- Sets two panel fittings back into a rear corner of a robot's cover, so that nothing sticks out to catch on racks. One shape serves both corners; 240 a year.
- Datum: the cover's lower rim, measured up the corner face.
- Opening in the 3 mm cover: 48 mm wide with a round head, top at 82.5 mm. A bumper passes below 18.5 mm.
- Upper fitting: M12 thread, up to 15 mm across flats. Lower fitting: M22 thread, with a cap up to 27 mm square. Fingers or plugs must reach both.
- The fittings stand up to 18 mm above the panel that they clamp to.
- Pushes of a finger or a plug, some tens of newtons. It is fitted from inside the cover.

A box with a flange round three sides, 240 times a year, is work for nylon powder printing: no tool, and no draft to lose room to.

The panel lies 18 mm back, so the tallest fitting ends level with the cover. It is 2.5 mm thick, which both threads clamp easily.

The outside is 0.3 mm smaller than the opening all round and starts at 19 mm, just above the bumper. Walls of 3.5 mm leave 40.4 mm inside.

The M22 hole sits at 37 mm, where a 27 mm cap clears the pocket's floor by 1 mm. The M12 hole is at 66 mm, under the round head. The 29 mm between them leaves space for both fittings.

A flange 57 mm wide and 2.5 mm thick lies behind the cover's wall. It takes the adhesive, and pushes from outside press it away from the wall, so the bond must carry them.

The model, in build123d:

```python
"""Port pocket. y runs up the corner face from the cover's rim; z = 0 is the cover's outer face, and z points outward."""

from collections import namedtuple
from math import radians, tan
from build123d import *

Z = Vector(0, 0, 1)
BOND = 0.1
LEAD_IN = 0.3  # the chamfer at the mouth of a reamed hole
CLEARANCE, BASE_T = 25, 5
RIM_Z = CLEARANCE + BASE_T
WALL = 3
NOTCH_Z = 48.5
SEAM = 0.3  # round the inserts in the shell's openings
POCKET_W, POCKET_TOP, POCKET_DEPTH, POCKET_WALL, POCKET_RIM = 48, 82.5, 18, 2.5, 3.5
ANTENNA_V = 66
NETWORK_V = 37
CLEAR = {2: 2.4, 2.5: 2.9, 3: 3.4, 4: 4.5, 5: 5.5, 6: 6.6, 8: 9}
COUNTERBORE = {3: 6, 4: 8, 5: 10}
SUNK = 2.24  # a countersunk head, in diameters (ISO 10642)
Hole = namedtuple("Hole", "kind d at along depth pitch runout", defaults=(3,))  # runout: the pitches by which a blind hole is deeper than its thread


def facing(at, out):
    return Plane(at, z_dir=out).location


def drill_size(hole):
    return round(hole.d - hole.pitch, 2) if hole.kind in ("tapped", "blind") else CLEAR[hole.d] if hole.kind in ("clear", "sunk", "counterbored") else hole.d


def drill_depth(hole):
    """How far the drill's full diameter goes."""
    return hole.depth + {"blind": hole.runout * (hole.pitch or 0), "dowel": 1}.get(hole.kind, 0)


def spun(points):
    return Solid.revolve(Face(Wire.make_polygon([(r, 0, z) for r, z in points])), 360, Axis.Z)


def drill(rows):
    """Sinks a table of holes into the piece that is being built."""
    tools = []
    for hole in rows:
        r, deep = drill_size(hole) / 2, drill_depth(hole)
        mouth = {"sunk": [(SUNK * hole.d / 2, 0), (r, SUNK * hole.d / 2 - r)],
                 "counterbored": [(COUNTERBORE.get(hole.d, 0) / 2, 0), (COUNTERBORE.get(hole.d, 0) / 2, hole.d + 0.2), (r, hole.d + 0.2)],
                 "blind": [(hole.d / 2, 0), (hole.d / 2, hole.depth), (r, hole.depth)],
                 **dict.fromkeys(("reamed", "dowel"), [(r + LEAD_IN, 0), (r, LEAD_IN)])}.get(hole.kind, [(r, 0)])
        side = [(hole.d / 2, 0), (hole.d / 2, deep)] if hole.kind == "tapped" else [*mouth, (r, deep)]
        point = r / tan(radians(59)) if hole.kind in ("drilled", "dowel", "blind") else 0
        tools.append(facing(hole.at, hole.along) * spun([(0, 0), *side, (0, deep + point)]))
    add(tools, mode=Mode.SUBTRACT)


def doorway(width, top, bottom):
    """An opening with upright sides and a round head."""
    r = width / 2
    head = Edge.make_three_point_arc((r, top - r), (0, top), (-r, top - r))
    return Face(Wire([head, *Wire.make_polygon([(-r, top - r), (-r, bottom), (r, bottom), (r, top - r)], close=False).edges()]))


panel_holes = [(ANTENNA_V, 12.3), (NETWORK_V, 22.3)]

bottom, back = NOTCH_Z - RIM_Z + 0.5, -WALL - BOND
with BuildPart() as part:
    extrude(doorway(POCKET_W - 2 * SEAM, POCKET_TOP - SEAM, bottom), POCKET_DEPTH + POCKET_WALL, -Z)
    extrude(Pos(0, 0, back) * doorway(POCKET_W + 9, POCKET_TOP + 4, bottom), POCKET_WALL, -Z)
    inner = POCKET_RIM + SEAM
    extrude(doorway(POCKET_W - 2 * inner, POCKET_TOP - inner, bottom + POCKET_RIM), POCKET_DEPTH, -Z, mode=Mode.SUBTRACT)
    drill([Hole("plain", d, Vector(0, v, -POCKET_DEPTH), -Z, POCKET_WALL, None) for v, d in panel_holes])

result = part.part
```
